Motor cables climb from low to high at the back of a machine. They need an upright support on each side.
- It stands between two level rails of box tube, each 60 mm high and 40 mm deep with a 3 mm wall. The clear height between them is 1224 mm.
- The upper rail carries a roof sheet, so nothing may stand above its top face.
- The frame is already welded together when this part goes in, from above.
- Four cables, 5 to 9 mm thick, are fixed to it with cable ties at any height.
- A fitter may pull sideways on the cables with 200 N.
- Room: 20 mm behind its axis and 48 mm before it.
- It stands indoors, in a dry drive room.
- 120 a year, two for each machine.

Cable ties hold at any height on a plain round bar, and a bar has no edges to chafe the cables. I saw it from bright S235 round, weld it to both rails and coat it with the frame.

It is 1341 mm long. It drops through the upper rail and the top wall of the lower one, and comes to rest on that rail's bottom wall: 60 + 1224 + 57 mm. So it finds its own height, and its upper end is flush under the roof sheet.

The diameter is 16 mm. A pull of 200 N at mid height gives 200 x 1224 / 4 / 402 = 152 MPa even if the ends could turn freely, below the 235 MPa at which this steel yields. Its rear side stays 12 mm clear of the limit behind it.

CAD program (OpenSCAD, mm):

```openscad
// Riser rod.

$fn = 96;

SHEET = 2; // thickness of the roof sheet
TOP = 2230;
ROOF_Z = TOP - SHEET;
TUBE_WIDE = 60;
TUBE_WALL = 3;
CABINET_Z = [906, TOP];
RISER_D = 16;
RISER_Z = [CABINET_Z[0] + 8 + TUBE_WIDE / 2, ROOF_Z - TUBE_WIDE];

function length(ends) = abs(ends[1] - ends[0]);

// Cylinder along z, from z[0] to z[1].
module rod(d, z) {
    translate([0, 0, z[0]])
        cylinder(d = d, h = length(z));
}

rod(RISER_D, [TUBE_WALL - TUBE_WIDE, length(RISER_Z) + TUBE_WIDE]);
```
